Three belt pulleys in a robot each need a guard ring that stops the belt from sliding off one end. With 300 robots a year, that makes 900 rings.

Each pulley ends in a round seat, Ø67 and 3 long, next to the teeth. The seat's outer edge is rolled over to hold the ring, and needs about 2 mm of length for this. Measured from the pulley's axis, the back of the thickest belt runs at radius 39.9. In the tightest of the three places, the rim of another pulley comes as close as radius 41.4 while the belt is being fitted. The ring turns with the pulley at up to 2,660 rpm, and the belt only brushes against it. Indoors, with some grease about.

The radii leave a narrow band, from 39.9 for the belt's back to 41.4 for the passing rim. I set the outside at Ø81, which stands 0.6 mm above the thickest belt and clears the rim by 0.9 mm. That lets one ring serve all three pulleys.

It is 1 mm thick, so 2 mm of the seat is left to roll over. The bore is 67.2, which drops onto the seat with 0.2 mm of play. The rolled edge then holds it against the ends of the teeth.

A belt that brushes past asks little strength, so plain DC01 sheet will do, laser-cut and zinc plated against rust. At 900 a year a stamping die isn't needed for a flat ring.

The model, in CadQuery:

```python
"""Large pulley flange."""

import cadquery as cq

LARGE_FLANGE = (67, 81)
PULLEY_FLANGE_T = 1
PULLEY_FLANGE_PLAY = 0.2


def flat_ring(bore, outside, t):
    return cq.Workplane("XY").circle(outside / 2).circle(bore / 2).extrude(t)


def pulley_flange(seat, outside):
    return flat_ring(seat + PULLEY_FLANGE_PLAY, outside, PULLEY_FLANGE_T)


result = pulley_flange(*LARGE_FLANGE)
```
